- Raises the main earth cable's lug from an earth bar into line with its gland. It carries current only in a fault.
- Made 2,000 times a year, two to a chamber.
- Datum: the earth bar's front face, on the post's axis. The gland's axis is 66 above it, and the cable runs about 11 above its lug's palm.
- An M12 bolt at 45 N·m passes through lug and post into a nut behind the bar, whose hole there is 17.
- Two 3 mm spring pins stand 6 out of the bar, 12 to each side of the axis.
- Live bars end 41 from the axis; keep 20 of air. Screws with 18 mm washers stand 34 to either side and need a socket.
- The earth bar's section is 250 mm².

The gland at 66, less the cable's 11 above the palm, makes the post 55 high.

Hexagon bar, 30 across flats, in 6101-T6 suits it: it is faced at both ends, drilled 13 through and tinned, with no milling. Its corners reach 17.3 from the axis, so 23.7 of air remains to the live bars, and the flats leave 10 beside the neighbouring washers for a socket.

About 550 mm² of metal remain at the foot, where the corners are turned off, well over the earth bar's 250, so the post is never the narrow place in a fault. The bolt clamps with about 19 kN. Round the bar's 17 mm hole that presses the foot with some 40 MPa, which this alloy bears.

Two blind holes, 3 wide and 6 deep, fit over the pins and stop the post turning while the lug is tightened.

The part in FreeCAD (millimetres):

```python
"""Earth post."""

import math

import FreeCAD as App
import Part
from FreeCAD import Vector

FEEDER = 12
DOWEL = 3
DOWEL_LENGTH = 12
DOWEL_DEEP = DOWEL_LENGTH / 2
EARTH_POST_FLATS, EARTH_POST_HIGH = 30, 55
EARTH_DOWELS = 24
CLEARANCE = {6: 6.6, 8: 9, 10: 11, 12: 13}  # ISO 273
EDGE_BREAK = 0.3  # at both mouths of the bolt's hole
HEXAGON_CHAMFER = 30  # degrees


def hexagon(flats, high):
    """A hexagon on z = 0 with its corners turned off at both ends."""
    outside = flats * 0.6
    drop = (outside - flats / 2) * math.tan(math.radians(HEXAGON_CHAMFER))
    corner = flats / 2 / math.cos(math.radians(30))
    points = [
        Vector(corner * math.cos(math.radians(a)), corner * math.sin(math.radians(a)), 0)
        for a in range(0, 360, 60)
    ]
    prism = Part.Face(Part.makePolygon(points + points[:1])).extrude(Vector(0, 0, high))
    # The profile stands over the middle of a flat, so that the seam is cut away
    profile = [
        Vector(0, 0, 0),
        Vector(0, 0, high),
        Vector(0, flats / 2, high),
        Vector(0, outside, high - drop),
        Vector(0, outside, drop),
        Vector(0, flats / 2, 0),
    ]
    turned = Part.Face(Part.makePolygon(profile + profile[:1])).revolve(Vector(0, 0, 0), Vector(0, 0, 1), 360)
    return prism.common(turned)


def mouths(part, radius):
    """The edges of a hole through a flat piece."""
    return [e for e in part.Edges if isinstance(e.Curve, Part.Circle) and abs(e.Curve.Radius - radius) < 1e-6]


spacer = hexagon(EARTH_POST_FLATS, EARTH_POST_HIGH)
spacer = spacer.cut(Part.makeCylinder(CLEARANCE[FEEDER] / 2, EARTH_POST_HIGH))
spacer = spacer.makeChamfer(EDGE_BREAK, mouths(spacer, CLEARANCE[FEEDER] / 2))
for x in (-EARTH_DOWELS / 2, EARTH_DOWELS / 2):
    spacer = spacer.cut(Part.makeCylinder(DOWEL / 2, DOWEL_DEEP, Vector(x, 0, 0)))

result = spacer
Part.show(result)
```
